- Needed: 40 a year of a short link that holds the angle of a finger's output lever in a hand exoskeleton.
- Two parallel pivots, 38 mm apart. The pins are 2 mm, and each runs in two 2 x 5 x 2.3 ball bearings housed in this link.
- Forks with an 8.2 mm gap straddle both ends; seats 0.2 mm high on their cheeks bear on the inner rings.
- Force along the line of the pivots only: up to 26 N, push or pull, reversing four times a second.
- A parallel link lies below it. Its edge comes within 6.9 mm of this link's line of pivots.
- It moves with the finger, so every gram counts. Dry indoor air.

With a pin at each end and nothing between, the link only pushes and pulls, so material can come out of its middle. A channel 4.5 mm wide and 5 mm deep runs along its underside and leaves walls of 1.5 mm and a floor of 2 mm. The 30 mm² that remain carry 26 N at about 1.5 MPa, with the bending that comes from the channel lying to one side. The channel stops 5 mm short of each pivot, so the bearing seats keep their full backing.

The ends are rounded to 3.5 mm radius, about 1 mm of wall round each bearing, and stay 3.4 mm clear of the link below. The width of 7.5 mm leaves 0.3 mm of end play between the fork's seats.

It is sintered in PA12, which is light and forms the channel at no extra cost. The four bearing seats are then reamed in a jig to 4.95 mm, because the press fit and the 38 mm spacing need more accuracy than the print gives.

The part in OpenSCAD (millimetres):

```openscad
// Upper bar, drawn upright: its pivots lie along z, the first at the origin, and its underside faces +y.

$fn = 96;

OA = 38;
EYE_R = 3.5;
BAR_W = 7.5;
BAR_CHANNEL = [4.5, 5];  // width and depth of the channel under a bar that only pushes and pulls
BAR_LAND = 5;  // how far from a pivot it ends
LEAD_IN = 0.3;
BEARING_D = 5;
BEARING_W = 2.3;
SHOULDER_D = 4.2;
SEAT_D = BEARING_D - 0.05;  // a press in nylon
CHANNEL_R = 1.5;
eps = 0.01;

// Two seats along x through a bar, with a shoulder between them.
module bearing_seats() {
    half = BAR_W / 2;
    r = SEAT_D / 2;
    side = [
        [SHOULDER_D / 2, half - BEARING_W],
        [r, half - BEARING_W],
        [r, half - LEAD_IN],
        [r + LEAD_IN, half],
        [r + LEAD_IN, half + eps],
        [0, half + eps]
    ];
    rotate([0, 90, 0])
        rotate_extrude()
            polygon(concat(side, [for (i = [len(side) - 1 : -1 : 0]) [side[i][0], -side[i][1]]]));
}

length = OA;
seats = [0, OA];

difference() {
    rotate([90, 0, 90])
        linear_extrude(height = BAR_W, center = true)
            hull()
                for (z = seats)
                    translate([0, z]) circle(r = EYE_R);

    for (z = seats)
        translate([0, 0, z]) bearing_seats();

    translate([0, EYE_R + eps, length / 2])
        rotate([90, 0, 0])
            linear_extrude(height = BAR_CHANNEL[1] + eps)
                offset(r = CHANNEL_R)
                    square([BAR_CHANNEL[0] - 2 * CHANNEL_R, length - 2 * BAR_LAND - 2 * CHANNEL_R], center = true);
}
```
